Sheets like this are stacked 51 mm high to form the stator of an eight-pole servo motor at 6000 rpm, 400 Hz. Datum: motor axis.

- Twelve teeth at 30 degree pitch, one at 0 degrees, each wound in place with 68 turns of 0.45 mm wire by a 1.2 mm needle. Slot paper is 0.25 mm.
- Rotor 33.3 mm across its band.
- Aluminium housing, bore 62.00 mm, shrunk over the stack; it must still grip 100 K warmer.
- A 3 mm pin at 270 degrees guides the stack; its tip reaches in to 29.9 mm from the axis.
- Insulators peg into the stack with three 2 mm pegs at radius 28.8 mm (90, 210, 330 degrees).
- 510,000 sheets a year.

Half a million sheets justify a progressive die, and 0.5 mm M400-50A keeps eddy losses bearable at 400 Hz. One closed ring avoids joints between teeth.

The outside is 62.09 mm. Aluminium outgrows steel by 0.07 mm over 100 K at this diameter, so 0.02 mm of grip remains. A 34 mm bore leaves a running gap of 0.35 mm.

Teeth are 4.8 mm wide. Their flux splits both ways, so about 2.6 mm of yoke behind the slots is enough. The slot mouth of 2.2 mm passes the needle with 0.5 mm on each side, and rounded slot corners spare the paper.

Peg holes and pin notch lie on tooth axes, where the yoke is deepest at 3.5 mm. The notch is 3.2 mm wide and clears the pin's tip by 0.3 mm, so the pin guides but never lifts the stack.

The part in build123d (millimetres):

```python
"""Stator lamination."""

from functools import cache
from math import cos, radians, sin
from build123d import *

BORE = 62
TEETH = 12
SHEET_T = 0.5
TOOTH_PITCH = 360 / TEETH
STATOR_D, STATOR_BORE = BORE + 0.09, 34  # shrink fit, still 0.02 tight when 100 K warmer
TOOTH_W, TOOTH_ROOT, TOOTH_NECK, TOOTH_TIP, SLOT_MOUTH, SLOT_R = 4.8, 27.5, 18.7, 17.8, 2.2, 0.5
STACK_NOTCH = (3.2, 1.4)
PEG_D = 2
PEG_R = 28.8


def polar(radius, angle):
    return radius * cos(radians(angle)), radius * sin(radians(angle))


def around(radius, count, start=0):
    return [polar(radius, start + k * 360 / count) for k in range(count)]


PEGS = around(PEG_R, 3, 90)


def slot_side():
    """One side of the slot that lies on +x: mouth, neck of the tooth, root of the tooth, middle of the yoke."""
    neck, root = (Vector(u, TOOTH_W / 2).rotate(Axis.Z, -TOOTH_PITCH / 2) for u in (TOOTH_NECK, TOOTH_ROOT))
    return [(TOOTH_TIP, -SLOT_MOUTH / 2), (neck.X, neck.Y), (root.X, root.Y), (TOOTH_ROOT / cos(radians(TOOTH_PITCH / 2)), 0)]


@cache
def slot_outline():
    side = slot_side()
    with BuildSketch() as slot:
        Polygon(*side, *[(x, -y) for x, y in side[-2::-1]], align=None)
        fillet([v for v in slot.vertices() if v.X > TOOTH_TIP + 0.1], SLOT_R)
    return slot.sketch


# One ring for all twelve teeth, wound by needle
with BuildPart() as lamination:
    with BuildSketch():
        Circle(STATOR_D / 2)
        Circle(STATOR_BORE / 2, mode=Mode.SUBTRACT)
        slot = slot_outline()
        with PolarLocations(0, TEETH, TOOTH_PITCH / 2):
            add(slot, mode=Mode.SUBTRACT)
        with PolarLocations(STATOR_BORE / 2, TEETH, TOOTH_PITCH / 2):
            Rectangle(3, SLOT_MOUTH, mode=Mode.SUBTRACT)
        with Locations((0, -BORE / 2)):
            RectangleRounded(STACK_NOTCH[0], 2 * STACK_NOTCH[1], SHEET_T / 2, mode=Mode.SUBTRACT)
        with Locations(*PEGS):
            Circle(PEG_D / 2, mode=Mode.SUBTRACT)
    extrude(amount=SHEET_T)

result = lamination.part
```
